Needed: 240 a year, for hanging an aluminium walking track under a steel bracket. The part lies inside a T-slot in the top of the track and gives the bracket's screws something to pull on.

- T-slot: 17.4 mm wide and 10 mm high inside, with an 8.4 mm mouth between lips 3.5 mm thick, whose edges are rounded 0.5 mm. It is open at the track's ends.
- Two M8 screws come down through the mouth, 57 mm either side of the bracket's centre.
- The screw tips end 13.5 mm below the underside of the lips, in holes in the slot's floor.
- Each screw is tightened to 14 kN. A patient at the end of the track adds up to 1.5 kN a screw at rest, and three times that in a fall.
- Indoor use.

The part is a long nut that must slide in from the end of the track and not turn. I take S355 bright flat, 16 × 8 mm. It leaves 1.4 mm of play across the slot and 2 mm in height, and it bears on about 3.3 mm of each lip, inside the rounded edge.

The 8 mm thickness gives an M8 screw a full diameter of thread. Both holes are tapped right through, because the screw tips must run on into the slot's floor.

One 140 mm bar serves both screws. It keeps them at their 114 mm spacing and leaves 13 mm beyond each hole's centre. If a screw's 14 kN spreads over 26 mm of bar, 13 mm to each side, the aluminium lips bear 14,000/(2 × 3.3 × 26) = 82 MPa. A fall adds 4.5 kN, well below the preload, so the grip does not open.

Sawing and tapping are all it needs; zinc plating protects it.

CAD program (FreeCAD, mm):

```python
"""Hanger bar."""

import FreeCAD as App
import Part
from FreeCAD import Vector

SADDLE_BOLT = 57
SADDLE_REACH = 70
SPLICE_BAR_W = 16
SPLICE_BAR_T = 8
SIDES = (-1, 1)
reach = SADDLE_REACH
bolts = [SADDLE_BOLT]

bar = Part.makeBox(SPLICE_BAR_W, 2 * reach, SPLICE_BAR_T,
                   Vector(-SPLICE_BAR_W / 2, -reach, -SPLICE_BAR_T))
for x, y in [(0, end * y) for end in SIDES for y in bolts]:
    bar = bar.cut(Part.makeCylinder(8 / 2, SPLICE_BAR_T + 2, Vector(x, y, -SPLICE_BAR_T - 1)))  # M8

result = bar
Part.show(result)
```
